- Supports the front end of a sliding fork that holds a track's idler wheel, inside the crane's track frame.
- Datum: the track's mid-plane and the idler's axle in its normal place, y forward.
- Frame walls: inner faces 49 mm either side of the mid-plane. A cross plate's rear face is at y = 194. The shelf is welded to both walls.
- Fork: two cheeks, from 34 mm outward, one to 42 mm and the other to 49 mm, against its wall. Their lower edges slide on the shelf, and their front ends lie at y = 156. The fork moves 16 mm back and 30 mm forward.
- Idler: 20 mm thick, 131 mm to its tooth tips. It moves with the fork and turns through the shelf's level.
- Load: up to about 10 kN downward, under the cheeks.
- Mud and grit.
- 200 a year.

The cheeks run close to the frame's walls, so a flat plate welded between the walls carries them almost directly and hardly bends. I laser-cut it from 10 mm S355, 98 mm wide, to fill the frame. One cheek slides along its wall, so there the shelf is welded from below only: a bead on top would be in the cheek's way.

It starts at y = 112 and ends against the cross plate at 194. With the fork right back, its front end is at 140 and still has 28 mm of shelf under it.

The idler's teeth pass through the same level, so the plate is notched from the rear. The notch is 32 mm wide, 6 mm clear of the wheel on each side. It reaches y = 166, because with the fork fully forward the tooth tips come to 30 + 131 = 161. The notch's inner corners have an 8 mm radius, so no sharp corner starts a crack.

CAD program (build123d, mm):

```python
"""Fork shelf."""

import math
from functools import cache
from build123d import *

TRACK_PITCH = 72
TRACK_LINKS = 40
TEETH = 11
WHEELBASE = (TRACK_LINKS - TEETH) * TRACK_PITCH / 2
SPROCKET_Y = 902
IDLER_Y = SPROCKET_Y - WHEELBASE
TOOTH_R = 131
RAIL_INSIDE = 49
FORK_SHELF_T = 10
FORK_SHELF_Y = -30
FORK_TRAVEL = (-16, 30)  # back to take up wear, forward to take the track off
TENSION_Y = 72
TENSION_T = 20


def mirrored(*corners):
    """The corners of a right half, followed by those of the left half."""
    return [*corners, *[(-u, *rest) for u, *rest in reversed(corners) if u]]


def outline(*corners, mode=Mode.ADD):
    """A face through corners (u, v), or (u, v, radius) where one is rounded."""
    points, runs = [Vector(*c[:2]) for c in corners], []
    for k, corner in enumerate(corners):
        p, radius = points[k], corner[2] if len(corner) > 2 else 0
        a, b = (points[k - 1] - p).normalized(), (points[(k + 1) % len(points)] - p).normalized()
        half = math.radians(a.get_angle(b)) / 2
        leg = radius / math.tan(half)
        runs.append((p + a * leg, p + (a + b).normalized() * (radius / math.sin(half) - radius), p + b * leg) if radius else (p,))
    edges = [Edge.make_three_point_arc(*run) for run in runs if len(run) > 1]
    edges += [Edge.make_line(one[-1], two[0]) for one, two in zip(runs, runs[1:] + runs[:1]) if (one[-1] - two[0]).length > 1e-6]
    add(Face(Wire(edges)), mode=mode)


@cache
def make_fork_shelf():
    """Notched for the idler's teeth. Here y = 0 lies 142 mm in front of the idler's axle."""
    front, notch = TENSION_Y - TENSION_T, IDLER_Y + FORK_TRAVEL[1] + TOOTH_R + 5
    with BuildPart() as shelf:
        with BuildSketch():
            outline(*mirrored((16, notch, 8), (16, FORK_SHELF_Y, 3), (RAIL_INSIDE, FORK_SHELF_Y), (RAIL_INSIDE, front)))
        extrude(amount=FORK_SHELF_T)
    return shelf.part


result = make_fork_shelf()
```
